This housing for a pneumatic gripper, 800 a year for indoor use, holds two opposed cylinders and guides a jaw over each through 60 mm. From the middle of its base, the 40 mm pistons run 28 mm up and 26 mm to each side, between a 37.94 mm bush near mid-length, held by an M5 set screw from the side 10 mm past the middle, and a 41.14 mm cap behind a 42 mm retaining ring 84.2 mm out; each jaw has a 16.93 mm neck and a foot 30 by 14.93 mm, its sole 55 mm up, with a 16.4 mm driver hanging to 20 mm, and meshes with a 26 mm pinion on an 8 mm central axle under a 31.94 mm cover. It takes 8 bar, 33 N/mm lifting each guide lip, mounting screws (M8 or M10) 100 mm apart with 12 mm centring sleeves in the base, M5 air fittings in one side and the base, M5 accessory screws in the ends and size 8 switches, within 200 by 120 mm.

Both guides and the switch slots run the full length, so a solid profile in 6063-T6 is extruded with them, then sawn, milled and honed. At 800 a year the die is soon paid for. Hard anodising gives the guides and bores a wearing surface, and the bores are cut 0.025 mm larger for it.

The bores lie 7 mm from the side faces and 12 mm from each other, which makes the body 106 mm wide. Lips 6.5 mm thick carry the jaws: loaded at the edge, 33 × 5.6 / (6.5² / 6) = 26 MPa. The pinion's pocket cuts through the inner lips' root for 16 mm, and the cover's seat thins them to 1.5 mm for 24 mm, which a load test must cover.

Each cylinder steps down from 42 to 41.2, 40 and 38 mm behind 30° lead-ins, so seals pass the ring groove and air openings unharmed. Air crosses in drillings through solid metal, and one 7.6 mm gallery, drilled from both ends, joins the two cap chambers.

The model, in CadQuery:

```python
"""Body. Extruded housing. Origin: middle of the base."""

import math
import cadquery as cq

PITCH = {5: 0.8, 6: 1.0, 10: 1.5}  # ISO metric coarse
DRILL_ANGLE = 140
BREAK = 0.4  # broken edges and lead-ins
SEAL_LEAD = math.tan(math.radians(30))  # slope of a lead-in that a seal passes
COAT = 0.025  # what the body's hard anodising takes off a bore or slot; its fits leave room for that
LENGTH, HEIGHT = 176, 76.5
WIDTH = 106
BODY_CHAMFER = 1
LINE_Z, LINE_DEPTH = 60, 0.3  # V-line along the port side; the rear has the same line and sensor slots
LANE_Y, AXIS_Z = 26, 28  # cylinder axes
NECK_W = 17  # T-guide
LIP_H, FOOT_H, FOOT_SLOT_W = 6.5, 15, 30.5
LIP_CHAMFER = 1.2  # under each lip; it clears the jaw's root radius, which keeps its grinding stock
LIP_Z = HEIGHT - LIP_H
FLOOR_Z = LIP_Z - FOOT_H
CHANNEL_W, CHANNEL_Z, CHANNEL_END_X, CHANNEL_R = 16.8, 19, -8, 6.5  # the driver's channel
SENSOR_OFFSET, SENSOR_MOUTH, SENSOR_CHAMFER = 10.5, 5.3, 0.5
SENSOR_W, SENSOR_DEPTH, SENSOR_LIP, SENSOR_R = 6.5, 5, 1.8, 0.8
CAP_BORE, BORE_LEAD = 42, 0.5  # the mouth
CAP_SEAT_D, CAP_SEAT_X = 41.2, 83.2  # the closing air enters here
BORE, BORE_X = 40, 75.4  # honed
BUSH_D, BUSH_X, BORE_FLOOR_X = 38, -3, -13.5
RING_GROOVE_D, RING_GROOVE_W, RING_X = 44.5, 1.85, 84.2
MOUNT_X, MOUNT_CBORE_D = 50, 15
MOUNT_CBORE, MOUNT_M, MOUNT_THREAD, MOUNT_SEAT_D, MOUNT_SEAT = 16.5, 10, 18, 12, 2.6
LIMITER_HOLES = [(-46, 53), (0, 53), (46, 53), (0, 16)]
LIMITER_THREAD, LIMITER_DEPTH = 8, 10.5
M5, M5_MOUTH = 5, 5.3  # M5 ports for standard push-in fittings, and the body's other small threads
PORT_Z, OPEN_X, CLOSE_X = 46.5, 0, 77.5
PORT_THREAD, PORT_DEPTH, ORIFICE_DEPTH = 6, 8, 23
OPEN_ORIFICE, CLOSE_ORIFICE, CLOSE_ORIFICE_SHIFT = 2, 2.5, 0.7
CROSS_Z = 5.5
WINDOW_D, WINDOW_W = 25, 3  # a slot cutter's bite opens each cap seat to the drilling under it
GALLERY_Y, GALLERY_Z, GALLERY_DEPTH = 44, 7, LENGTH / 2 + 1
BALL, BALL_LEAD = 4, 0.35
BIG_BALL, GALLERY_BALL = 6, 8
BALL_GRIP, BALL_UNDER, BALL_REAM = 0.1, 0.3, 0.3  # interference, depth under the face, reaming stock
CROSS_FRONT, CROSS_REAR, CROSS_SHORT, CROSS_ROD = 42, 65, 28, 60
BASE_PORTS = [(OPEN_X, 0), (-CLOSE_X, -7)]  # opening and closing, as seen from below
PLUG_SEAT_D = 11
PLUG_SEAT = 4
PLUG_THREAD = 8.5
PLUG_DEPTH = 10.5
LOCK_X = -10
LOCK_THREAD = 10
LOCK_DEPTH = 12
MODULE = 1
TEETH = 24
PINION_D = MODULE * (TEETH + 2)
POCKET_D, POCKET_Z = PINION_D + 1, 56
AXLE_D = 8
AXLE_SEAT = 8
AXLE_REAMED = 7.4
AXLE_DRILL = 7.8
PRESS = 0.03  # in the axle's seat, which stays bare
COVER_D = 32
COVER_T = 5
COVER_SCREW_X = 19.5
COVER_CBORE_D = 10
COVER_CBORE = 3
COVER_THREAD, COVER_DEPTH = 14.5, 17
TOP = cq.Plane((0, 0, HEIGHT), (1, 0, 0), (0, 0, 1))
POCKET_FLOOR = cq.Plane((0, 0, POCKET_Z), (1, 0, 0), (0, 0, 1))
BASE = cq.Plane((0, 0, 0), (1, 0, 0), (0, 0, -1))
PLUG_FLOOR = cq.Plane((0, 0, PLUG_SEAT), (1, 0, 0), (0, 0, -1))
FRONT = cq.Plane((0, -WIDTH / 2, 0), (1, 0, 0), (0, -1, 0))
REAR = cq.Plane((0, WIDTH / 2, 0), (-1, 0, 0), (0, 1, 0))
END = cq.Plane((LENGTH / 2, 0, 0), (0, 1, 0), (1, 0, 0))
GALLERY_MOUTHS = [cq.Plane((way * LENGTH / 2, GALLERY_Y, GALLERY_Z), (0, 1, 0), (way, 0, 0)) for way in (1, -1)]


def core(thread):
    """Tap drill of a coarse thread."""
    return thread - PITCH[thread]


def point(d):
    """Height of a drill's point."""
    return d / 2 / math.tan(math.radians(DRILL_ANGLE / 2))


def turned(outline):
    """The solid revolved about Z, from corners given as (diameter, z)."""
    return cq.Workplane("XZ").polyline([(d / 2, z) for d, z in outline]).close().revolve(360, (0, 0, 0), (0, 1, 0))


def hole(*steps, mouth, flat=False):
    """A stepped hole down from z = 0, steps as (diameter, depth); countersunk to mouth, and ending in the drill's point."""
    top = -(mouth - steps[0][0]) / 2
    outline = [(0, 0), (mouth, 0)] if top else [(0, 0)]
    for d, depth in steps:
        outline += [(d, top), (d, -depth)]
        top = -depth
    return turned([*outline, (0, top if flat else top - point(steps[-1][0]))])


def tapped(thread, length, depth, mouth=M5_MOUTH, flat=False):
    return hole((thread, length), (core(thread), depth), mouth=mouth, flat=flat)


def ball_seat(ball):
    """Reamed mouth of a drilling that a pressed ball shuts: diameter, and depth of the step on which the ball stops."""
    return ball - BALL_GRIP, BALL_UNDER + (ball + math.sqrt(ball**2 - way_d(ball) ** 2)) / 2


def way_d(ball):
    """The drilling behind a ball."""
    return ball - BALL_GRIP - BALL_REAM


def drilling(ball, depth):
    return hole(ball_seat(ball), (way_d(ball), depth), mouth=ball + 2 * BALL_LEAD)


def ring(outer, inner, z, height):
    """A plain ring or groove."""
    return turned([(inner, z), (outer, z), (outer, z + height), (inner, z + height)])


def mirrored(half):
    """A closed outline from its right half."""
    return [*half, *[(-u, v) for u, v in reversed(half)]]


def guide_outline():
    """T-guide about its lane's middle, as (y, z), from the floor's right corner round to its left."""
    neck, foot = NECK_W / 2, FOOT_SLOT_W / 2
    return mirrored([(foot, FLOOR_Z), (foot, LIP_Z), (neck + LIP_CHAMFER, LIP_Z), (neck, LIP_Z + LIP_CHAMFER), (neck, HEIGHT - BREAK), (neck + BREAK, HEIGHT)])


def sensor_outline():
    """Sensor slot about its middle, as (across, out of the side face), from one floor corner round to the other."""
    mouth, room = SENSOR_MOUTH / 2, SENSOR_W / 2
    return mirrored([(room, -SENSOR_DEPTH), (room, -SENSOR_LIP), (mouth, -SENSOR_LIP), (mouth, -SENSOR_CHAMFER), (mouth + SENSOR_CHAMFER, 0)])


def section():
    """Workplane for a profile, as (y, z), that runs the whole length."""
    return cq.Workplane("YZ", origin=(-LENGTH / 2, 0, 0))


def sensor_slot():
    """Slot in the rear face, about z = 0."""
    outline = [(WIDTH / 2 + out, across) for across, out in sensor_outline()]
    return section().polyline(outline).close().extrude(LENGTH).edges("|X and <Y").fillet(SENSOR_R)


def bore_steps():
    """Mouth, cap seat, bore and bush seat, each as (diameter before anodising, width of its lead-in, depth at which that begins)."""
    return [(d + COAT, lead, LENGTH / 2 - x) for d, lead, x in (
        (CAP_BORE, BORE_LEAD, LENGTH / 2), (CAP_SEAT_D, (CAP_BORE - CAP_SEAT_D) / 2, CAP_SEAT_X), (BORE, (CAP_SEAT_D - BORE) / 2, BORE_X), (BUSH_D, BORE_LEAD, BUSH_X))]


def cylinder_bore():
    """The stepped cylinder with its ring groove and window, down from the end face."""
    floor = LENGTH / 2 - BORE_FLOOR_X
    tool = ring(RING_GROOVE_D, BORE, RING_X - LENGTH / 2, RING_GROOVE_W)
    steps = bore_steps()
    for (d, lead, top), bottom in zip(steps, [*(step[2] for step in steps[1:]), floor]):
        tool = tool.union(turned([(0, -top), (d + 2 * lead, -top), (d, -top - lead / SEAL_LEAD), (d, -bottom), (0, -bottom)]))
    window = (
        cq.Workplane("XY", origin=(0, CROSS_Z + WINDOW_D / 2 - AXIS_Z, CLOSE_X - LENGTH / 2 - WINDOW_W / 2))
        .circle(WINDOW_D / 2)
        .extrude(WINDOW_W)
    )
    return tool.union(window)


def placed(tool, plane, *points):
    """Copies of a tool at points on a plane."""
    return cq.Workplane(plane).pushPoints(points).eachpoint(lambda loc: tool.val().moved(loc), True)


def half_turn(tool):
    """The tool as the other lane has it."""
    return tool.rotate((0, 0, 0), (0, 0, 1), 180)


envelope = (
    cq.Workplane("XY")
    .box(LENGTH, WIDTH, HEIGHT, centered=(True, True, False))
    .edges("|X")
    .chamfer(BODY_CHAMFER)
    .faces("<X or >X")
    .edges()
    .chamfer(BODY_CHAMFER)
)

# Profile: two T-guides, two sensor slots a side
body = cq.Workplane("XY").box(LENGTH, WIDTH, HEIGHT, centered=(True, True, False))
guide = section().polyline(guide_outline()).close().extrude(LENGTH)
for y in (-LANE_Y, LANE_Y):
    body = body.cut(guide.translate((0, y, 0)))
for z in (AXIS_Z - SENSOR_OFFSET, AXIS_Z + SENSOR_OFFSET):
    slot = sensor_slot().translate((0, 0, z))
    body = body.cut(slot).cut(half_turn(slot))

# Driver channels, each open to one end
channel = (
    cq.Workplane("XY", origin=(CHANNEL_END_X - LENGTH / 2, -LANE_Y, CHANNEL_Z))
    .box(LENGTH, CHANNEL_W, FLOOR_Z - CHANNEL_Z, centered=(True, True, False))
    .edges("|Z")
    .fillet(CHANNEL_R)
)
body = body.cut(channel).cut(half_turn(channel))

# Lead-ins at the ends, and the larger chamfer round the outside
body = body.faces("<X or >X").edges().chamfer(BREAK).intersect(envelope)

# V-lines run the whole length
body = body.cut(section().pushPoints([(-WIDTH / 2, LINE_Z), (WIDTH / 2, LINE_Z)]).polygon(4, 2 * LINE_DEPTH).extrude(LENGTH))

# What both lanes have
for tool in (
    placed(cylinder_bore(), END, (-LANE_Y, AXIS_Z)),
    placed(tapped(M5, LIMITER_THREAD, LIMITER_DEPTH), END, *LIMITER_HOLES),
    placed(tapped(M5, LOCK_THREAD, LOCK_DEPTH), FRONT, (LOCK_X, AXIS_Z)),
    placed(hole((MOUNT_CBORE_D, MOUNT_CBORE), (core(MOUNT_M), HEIGHT), mouth=MOUNT_CBORE_D + BREAK), TOP, (MOUNT_X, 0)),
    placed(hole((MOUNT_SEAT_D + COAT, MOUNT_SEAT), (MOUNT_M, MOUNT_THREAD), mouth=MOUNT_SEAT_D + BREAK, flat=True), BASE, (MOUNT_X, 0)),
):
    body = body.cut(tool).cut(half_turn(tool))

# Gallery, from both ends
for gallery_mouth in GALLERY_MOUTHS:
    body = body.cut(placed(drilling(GALLERY_BALL, GALLERY_DEPTH), gallery_mouth, (0, 0)))

# Side ports, each with its orifice into the crown of the front bore
body = (
    body.cut(placed(tapped(M5, PORT_THREAD, PORT_DEPTH, flat=True), FRONT, (OPEN_X, PORT_Z), (CLOSE_X, PORT_Z)))
    .cut(placed(hole((OPEN_ORIFICE, ORIFICE_DEPTH), mouth=OPEN_ORIFICE), FRONT, (OPEN_X, PORT_Z)))
    .cut(placed(hole((CLOSE_ORIFICE, ORIFICE_DEPTH), mouth=CLOSE_ORIFICE), FRONT, (CLOSE_X - CLOSE_ORIFICE_SHIFT, PORT_Z)))
    .cut(placed(drilling(BALL, CROSS_FRONT), FRONT, (CLOSE_X, CROSS_Z)))
)

# From the rear: the crossing's other half, the rear cap's feed, and the way between the rod chambers
body = (
    body.cut(placed(drilling(BIG_BALL, CROSS_REAR), REAR, (-CLOSE_X, CROSS_Z)))
    .cut(placed(drilling(BALL, CROSS_SHORT), REAR, (CLOSE_X, CROSS_Z)))
    .cut(placed(drilling(BIG_BALL, CROSS_ROD), REAR, (OPEN_X, AXIS_Z)))
)

# Base ports: opening into the way between the rod chambers, closing into the rear cap chamber
body = (
    body.cut(placed(hole((PLUG_SEAT_D, PLUG_SEAT), mouth=PLUG_SEAT_D + BREAK, flat=True), BASE, *BASE_PORTS))
    .cut(placed(tapped(M5, PLUG_THREAD, AXIS_Z - PLUG_SEAT), PLUG_FLOOR, BASE_PORTS[0]))
    .cut(placed(tapped(M5, PLUG_THREAD, PLUG_DEPTH, flat=True), PLUG_FLOOR, BASE_PORTS[1]))
    .cut(placed(hole((CLOSE_ORIFICE, ORIFICE_DEPTH - PLUG_SEAT), mouth=CLOSE_ORIFICE), PLUG_FLOOR, BASE_PORTS[1]))
)

# Pinion pocket, axle seat and cover screw
body = (
    body.cut(placed(hole((COVER_D + COAT, COVER_T), (POCKET_D, HEIGHT - POCKET_Z), mouth=COVER_D + BREAK, flat=True), TOP, (0, 0)))
    .cut(placed(hole((AXLE_D - PRESS, AXLE_REAMED), (AXLE_DRILL, AXLE_SEAT), mouth=AXLE_D + 2 * BREAK, flat=True), POCKET_FLOOR, (0, 0)))
    .cut(placed(hole((COVER_CBORE_D, COVER_CBORE), (M5, COVER_THREAD), (core(M5), COVER_DEPTH), mouth=COVER_CBORE_D), TOP, (COVER_SCREW_X, 0)))
)

result = body
```
